A seam welder takes its compressed air through one fixed connection on the back of its steel column. The customer's hose comes from behind; the machine's own hose leaves upward to a tank on the roof.

- Seat: a flat, upright wall of 9.5 mm mild steel, with a strip 60 mm wide free for the part.
- Supply: G1/2 female, facing straight back. Its male fitting is 12 mm long.
- Outlet: G3/8 female, facing up. The hose end has a 19 mm hexagon, which must turn fully beside the wall.
- Air at 7 bar, 10 bar at most; the passage at least 10 mm across.
- People pull on the supply hose, so neither the joint to the wall nor the threads may work loose.
- Damp workshop; painted with the frame.
- 30 a year.

The part turns the air through a right angle and takes the pull of a hose, so I make it a solid block, 40 mm wide, 60 high and 48 deep. It is milled from S235, which welds to the column without trouble.

The G1/2 port sits 10 mm below the middle of the outer face. That leaves height above it for the G3/8 thread, which comes down from the top. A 14 mm drilling from the back meets a 12 mm one from above, so the passage stays over the 10 mm asked. The back drilling ends about 12 mm short of the wall side, so the weld never meets the air way.

The upper port's axis lies 24 mm out from the wall. A 19 mm hexagon reaches 11 mm at its corners and so turns with 13 mm to spare. Each thread is deeper than its fitting: 16 mm for the G1/2, 14 mm for the G3/8. The core hole of the G3/8 is drilled 15.25 mm across, as a 15.5 mm drill would go 0.1 mm over the 15.395 mm that ISO 228 allows.

CAD program (FreeCAD, mm):

```python
"""Air inlet, drawn lying on its wall side, with the origin in the middle of that side.

z points out from the wall and y up the column: UP here is the brief's "back", and BACK is its "up".
"""

import FreeCAD as App
import Part
from FreeCAD import Vector

UP = Vector(0, 0, 1)
BACK = Vector(0, 1, 0)

G38, G12 = 16.66, 20.96  # ISO 228
PITCH = {G38: 1.337, G12: 1.814}
PIPE_DRILL = {G38: 15.25, G12: 19.05}  # the last one is 3/4 inch
POINT, TAP_RUN_OUT = 0.3, 3  # a drill's point in diameters; the core hole beyond a thread in pitches
PORT = {G38: 14, G12: 16}  # thread of a port
AIR_INLET = (40, 60, 48)
AIR_INLET_PORT = Vector(0, -10, AIR_INLET[2])


def drill(d, depth, place, way):
    """A hole from a place on a face, with way pointing out of that face."""
    return Part.makeCylinder(d / 2, depth, place, way * -1)


def blind(d, depth, place, way):
    """A hole that ends in the drill's point."""
    point = Part.makeCone(d / 2, 0, POINT * d, place - way * depth, way * -1)
    return drill(d, depth, place, way).fuse(point)


def tap(d, depth, place, way):
    """A blind thread over its core hole."""
    core = blind(PIPE_DRILL[d], depth + TAP_RUN_OUT * PITCH[d], place, way)
    return core.fuse(drill(d, depth, place, way))


def port(d, place, way):
    return tap(d, PORT[d], place, way)


width, height, depth = AIR_INLET
top = Vector(0, height / 2, depth / 2)

part = Part.makeBox(width, height, depth, Vector(-width / 2, -height / 2, 0))
part = part.cut(blind(12, height / 2 - AIR_INLET_PORT.y, top, BACK))
part = part.cut(port(G38, top, BACK))
part = part.cut(blind(14, depth / 2 + 8, AIR_INLET_PORT, UP))
part = part.cut(port(G12, AIR_INLET_PORT, UP))

result = part.removeSplitter()
Part.show(result)
```
